This part closes a gear room full of grease in the side of a robot's wrist, where spray and stone slurry hit it all day. The room's rim follows an arc of 120 mm radius round the tilt axis and one of 82 mm radius round a point 200 mm behind it, joined by tangents; it is 13 mm wide, with fourteen M5 threads along its middle and a rubber sheet that settles at 0.8 mm. Shaft ends stand 12 mm above the rim. Grease goes in through an M8 × 1 plug on this side, and nothing may stand more than 30 mm above the rim, as the wrist has to enter undercuts. One goes on each of 200 arms a year.

The shaft ends decide the depth. A 13 mm pocket on the 0.8 mm seal puts the ceiling 13.8 mm above the rim, which leaves 1.8 mm over them. With 7 mm of roof, the cover is 20 mm thick, well inside the 30 mm allowed.

- The outline matches the rim, so no ledge collects slurry. The wall is 13 mm wide and presses on the whole seal.
- Fourteen M5 holes have 10 mm counterbores 9 mm deep. The heads lie below the surface, where they can't catch on stone.
- The outer edge is rounded to 5 mm.
- The grease plug's thread goes through the 7 mm roof, away from the wall.

At 200 a year it is milled from 6061 plate in two set-ups, which gives a flat sealing face without a casting pattern. It is then painted.

The model, in build123d:

```python
"""Large wrist cover."""

import math
from dataclasses import dataclass
from types import SimpleNamespace as Sizes
from build123d import *

X = Vector(1, 0, 0)
Z = Vector(0, 0, 1)
PITCH = {3: 0.5, 4: 0.7, 5: 0.8, 6: 1, 8: 1.25, 10: 1.5, 12: 1.75, 16: 2}  # ISO 261 coarse
CLEAR = {3: 3.4, 4: 4.5, 5: 5.5, 6: 6.6, 8: 9, 10: 11, 12: 13.5, 16: 17.5}  # ISO 273 medium
DRILL_POINT = 140


def facing(way, x=0, y=0, z=0):
    """The plane through a point that looks along an axis."""
    return Plane((x, y, z), x_dir=Z if abs(way.X) > 0.5 else X, z_dir=way)


def polar(radius, angle):
    return radius * math.cos(math.radians(angle)), radius * math.sin(math.radians(angle))


def turned(outline, plane=Plane.XY):
    """The outline (radius, z) revolved about the plane's normal."""
    with BuildPart() as part:
        with BuildSketch(Plane(plane.origin, x_dir=plane.x_dir, z_dir=-plane.y_dir)):
            Polygon(*outline, align=None)
        revolve(axis=Axis(plane.origin, plane.z_dir))
    return part.part


@dataclass
class Holes:
    """Holes into a face, which is the plane. kind: drill, ream or tap; sink: a counterbore (diameter, depth); way: drilled on past the thread."""

    plane: Plane
    points: list
    d: float
    depth: float
    kind: str = "drill"
    through: bool = False
    sink: tuple = None
    fine: float = None
    way: float = 0

    @property
    def pitch(self):
        return self.fine or PITCH[self.d]

    @property
    def drill_d(self):
        return round(self.d - (self.pitch if self.kind == "tap" else 0.3 if self.kind == "ream" else 0), 2)

    @property
    def drill_depth(self):
        return self.depth + self.way + (0 if self.through or self.kind == "drill" else 2 * self.pitch if self.kind == "tap" else 1)

    def places(self, lift=0):
        """Where a screw's head bears."""
        return [self.plane.location * Pos(x, y, lift - (self.sink[1] if self.sink else 0)) for x, y in self.points]

    def cutters(self):
        r, core = self.d / 2, self.drill_d / 2
        mouth = [(self.sink[0] / 2, 1), (self.sink[0] / 2, -self.sink[1]), (r, -self.sink[1])] if self.sink else [(r, 1)]
        pilot = [(core, -self.depth), (core, -self.drill_depth)] if self.drill_depth > self.depth else []
        point = 0 if self.through or self.drill_d > 25 else core / math.tan(math.radians(DRILL_POINT / 2))
        tool = turned([(0, 1), *mouth, (r, -self.depth), *pilot, (0, -self.drill_depth - point)])
        return [self.plane.location * Pos(x, y) * tool for x, y in self.points]

    def threads(self):
        ends = lambda x, y, z: list(self.plane.from_local_coords((x, y, z)))
        return [{"male": False, "d": self.d, "pitch": self.pitch, "from": ends(x, y, 0), "to": ends(x, y, -self.depth)} for x, y in self.points]


def machine(features):
    """Cuts the named features from the part that is being built."""
    for feature in features.values():
        add(feature.cutters(), mode=Mode.SUBTRACT)


GREASE_PLUG = Sizes(thread=8, pitch=1, length=8, collar=12, height=3, key=4)
WRIST = Sizes(neck_d=200, lip=5, cross=-200, rear_r=86, gap=84, floor=102, side=132, rim=17, room=(100, 56), bridge=59, bridge_slope=30, buffer=180)
ARMS = {1: Sizes(tip_r=124, out=16), -1: Sizes(tip_r=90, out=0)}  # the wrist is a fork with two arms; this cover goes on arm 1, which stands 16 mm further out
COVER = Sizes(height=20, room=13, edge=5, screws=5)


def fork_slant(s):
    return math.degrees(math.asin((ARMS[s].tip_r - WRIST.rear_r) / -WRIST.cross))


def cover_inset(s):
    return (WRIST.side + ARMS[s].out) * math.tan(math.radians(1.5))


def cover_screws(s):
    line, tip = (cover_inset(s) + WRIST.rim) / 2, ARMS[s].tip_r
    return [*(polar(tip - line, a) for a in (-90, -54, -18, 18, 54, 90)),
            *((WRIST.cross + x, y) for x, y in (polar(WRIST.rear_r - line, a) for a in (102, 154, 206, 258))),
            *((WRIST.cross * k / 3 + x, y) for k in (1, 2) for edge in (-1, 1) for x, y in [polar(tip + (WRIST.rear_r - tip) * k / 3 - line, edge * (90 + fork_slant(s)))])]


cover_top = facing(Z, z=COVER.height)


def cover_cuts(s):
    return {"screw holes": Holes(cover_top, cover_screws(s), CLEAR[COVER.screws], COVER.height, through=True, sink=(10, 9)),
            "grease hole": Holes(cover_top, [(WRIST.cross / 4, 56)], GREASE_PLUG.thread, COVER.height - COVER.room, "tap", True, fine=GREASE_PLUG.pitch)}


def fork_outline(s, inset=0):
    """A fork arm from the side: two circles and their tangents."""
    tip, rear = ARMS[s].tip_r - inset, WRIST.rear_r - inset
    (x0, y0), (x1, y1) = polar(tip, 90 + fork_slant(s)), polar(rear, 90 + fork_slant(s))
    with BuildSketch() as outline:
        with BuildLine():
            ThreePointArc((x0, -y0), (tip, 0), (x0, y0))
            Line((x0, y0), (WRIST.cross + x1, y1))
            ThreePointArc((WRIST.cross + x1, y1), (WRIST.cross - rear, 0), (WRIST.cross + x1, -y1))
            Line((WRIST.cross + x1, -y1), (x0, -y0))
        make_face()
    return outline.sketch


def point(frame, x=0, y=0, z=0):
    return list((frame * Pos(x, y, z)).position)


s = 1

with BuildPart() as cover:
    extrude(fork_outline(s, cover_inset(s)), COVER.height)
    fillet(cover.edges().group_by(Axis.Z)[-1], COVER.edge)
    extrude(fork_outline(s, WRIST.rim), COVER.room, mode=Mode.SUBTRACT)
    machine(cover_cuts(s))

result = cover.part
```
